- Two of these carry cooling water along the flanks of a copper accelerating guide and take up its heat: 500 a year.
- Guide: 110 mm across and 1,312 mm long, built of rings. A half-round groove of 10 mm diameter runs along each flank.
- The pipe is soldered to the rings along its length.
- Each end takes a brass elbow with an 8 mm spigot, 8 mm long. The elbow's body, 9.6 mm across and 14 mm long, lies in the same groove and must stay at least 10 mm from the guide's end.
- Water at 5 bar.
- Radiation, and magnet coils of 134 mm bore that slide over guide and pipes.

Heat must cross from the groove into the water, and the pipe is soldered to copper, so copper tube is the natural choice. It conducts well, takes solder and expands with the guide.

The outside is 10 mm, to fill the groove. It then reaches 60 mm from the guide's centre, inside the coils' 67 mm.

The bore is 8.1 mm, which leaves 0.05 mm round the elbow's spigot for solder. The remaining wall of 0.95 mm is ample: 5 bar gives 0.5 × 4.05 / 0.95 = 2.1 MPa.

Copper tube is stocked as 10 × 1, with a bore of 8.0 mm, which leaves the spigot no room for solder. Both ends are therefore reamed to 8.1 mm, 10 mm deep. Between them the bore is drawn at 8.1 mm too, but may stay at 8.0 mm.

Each elbow needs 24 mm at its end of the groove, so at most 1,264 mm remain. I saw the pipe to 1,255 mm, square at both ends and without bends, so that it touches the guide over nearly its whole length.

The part in FreeCAD (millimetres):

```python
"""Cooling pipe, drawn from its own end at z = 0. PIPE_Y gives its two ends along the machine, where the guide runs from 150 to 1462.5."""

import FreeCAD as App
import Part
from FreeCAD import Vector

PIPE_D = 10
PIPE_BORE = 8.1
PIPE_Y = (175, 1430)

outside = PIPE_D
bore = PIPE_BORE
start = 0
end = PIPE_Y[1] - PIPE_Y[0]

base = Vector(0, 0, start)
piece = Part.makeCylinder(outside / 2, end - start, base)
piece = piece.cut(Part.makeCylinder(bore / 2, end - start, base))

result = piece
Part.show(result)
```
